A polypropylene centrifuge tube needs a screw closure that a gloved hand can tighten with 300 N mm at most. Depths are measured down from the tube's flat rim, which is 11.4 mm outside and 9.58 mm inside. The mouth narrows to a straight 9 mm bore at 0.5 mm. Outside, an 11.4 mm land runs to 1 mm; below it is a single-start right-hand thread with 13 mm crests, 11.5 mm root and 2.12 mm pitch, its crests ending at 7.76 mm. The neck starts to widen into a shoulder at 10.0 mm. The closed tube must pass a 16.2 mm bore, and 10 mm is free above the rim. It must seal 1 bar of liquid, ride in a rotor at up to 50,000 g on a tube filled to 8 mL at most, leave no crevice for old sample, and bear ethanol, bleach and, off its thread, 121 °C. Yearly need: 500,000.

One piece of medical polypropylene closes and seals, since an O-ring would need a groove that traps sample. It is injection moulded on a core that unscrews, so the thread space runs right up to the ceiling.

The seal is a hanging ring 2.2 mm long, tapered 4 degrees a side. It measures 9.2 mm where it meets the bore's edge, a squeeze of 0.1 mm a side. The flat ceiling lands on the rim and stops the cap before the taper can wedge the mouth further.

The skirt reaches 8.3 mm below the rim, 1.7 mm short of the shoulder. A 13.8 mm lead-in drops over the 13 mm crests and centres the cap. The band around it is 16 mm across, which passes the 16.2 mm bore and keeps 1.1 mm of wall. Above it, 36 ribs on a 15.5 mm skirt give grip and run along the pull. The top panel is 1.2 mm thick. The gap around the ring, about 2 mm wide, less at the thread, and open below, is still to be tested for rinsing clean.

The model, in build123d:

```python
"""Cap, built up from its lower rim, which lies 8.3 mm below the tube's rim when shut.

tube_h, thread_top, thread_z and cap_z are heights from the tube's bottom.
"""

from math import radians, tan
from build123d import *

tube_h = 84.7  # the rim, on which the cap stops
wall = 1.2
thread_d = 13  # the neck's crests; the cap's true 13.3 is drawn at this size too
pitch = 2.12  # 12 to the inch
turns = 3
overrun = 0.4  # neck thread left below the shut cap's
land_d = 11.4  # plain land under the rim, clear of the cap's thread
land_h = 1
thread_top = tube_h - land_h
thread_z = thread_top - turns * pitch - overrun
bore_d = land_d - 2 * wall
mouth_lead = 0.5  # depth of the lead-in for the seal ring
cap_z = 76.4
cap_h = 9.5
band_d = 16
band_h = 2
skirt_d = 15.5
top_r = 1.5
draft = 0.6
rib_count = 36
rib_root_r = 0.22
rib_tip_r = 0.18
rib_end_r = 0.1
rib_top = 8.4
lead_in_d = 13.8
lead_in_h = thread_z + overrun - cap_z
ceiling = tube_h - cap_z
ceiling_r = 0.3
ring_squeeze = 0.2  # on the diameter where the mouth's lead-in meets the bore, with the rim on the ceiling
ring_taper = 4  # a side, outside and inside
ring_h = 2.2
ring_wall = 0.9  # at the root
ring_r = 0.15  # at the tip and the outer root
ring_slope = tan(radians(ring_taper))
ring_d = bore_d + ring_squeeze + 2 * mouth_lead * ring_slope  # at the root


def grip_rib():
    """A fine, slightly tapered rib with a rounded end; its foot is sunk in the band."""
    with BuildPart() as rib:
        with Locations((0, 0, -rib_root_r)):
            Cone(rib_root_r, rib_tip_r, rib_top - band_h + rib_root_r, align=(Align.CENTER, Align.CENTER, Align.MIN))
        fillet(rib.edges().sort_by(Axis.Z)[-1], rib_end_r)
    return rib.part


slope = tan(radians(draft))
lead_in_wall = lead_in_h - (lead_in_d - thread_d) / 2
outer, inner, lean = ring_d / 2, ring_d / 2 - ring_wall, ring_h * ring_slope
with BuildPart() as cap:
    with BuildSketch(Plane.XZ):  # band, skirt and top
        Polygon((0, 0), (band_d / 2, 0), (band_d / 2 - slope * band_h, band_h), (skirt_d / 2, band_h),
                (skirt_d / 2 - slope * (cap_h - band_h), cap_h), (0, cap_h), align=None)
    revolve(axis=Axis.Z)
    fillet(cap.edges().sort_by(Axis.Z)[-1], top_r)

    rib = grip_rib()
    with Locations((0, 0, band_h)), PolarLocations(skirt_d / 2, rib_count):
        add(rib, rotation=(0, -draft, 0))

    with BuildSketch(Plane.XZ) as room:
        Polygon((0, 0), (lead_in_d / 2, 0), (lead_in_d / 2 - slope * lead_in_wall, lead_in_wall),  # lead-in and thread
                (thread_d / 2, lead_in_h), (thread_d / 2, ceiling), (0, ceiling), align=None)
        Polygon((inner + lean, ceiling - ring_h), (outer - lean, ceiling - ring_h), (outer, ceiling), (inner, ceiling),
                align=None, mode=Mode.SUBTRACT)  # seal ring
        _, inner_root, outer_root, corner = room.vertices().group_by(Axis.Y)[-1].sort_by(Axis.X)
        fillet([inner_root, corner], ceiling_r)
        fillet(room.vertices().sort_by_distance(outer_root)[0], ring_r)
        fillet(room.vertices().filter_by_position(Axis.Y, ceiling - ring_h, ceiling - ring_h), ring_r)
    revolve(axis=Axis.Z, mode=Mode.SUBTRACT)

result = cap.part
```
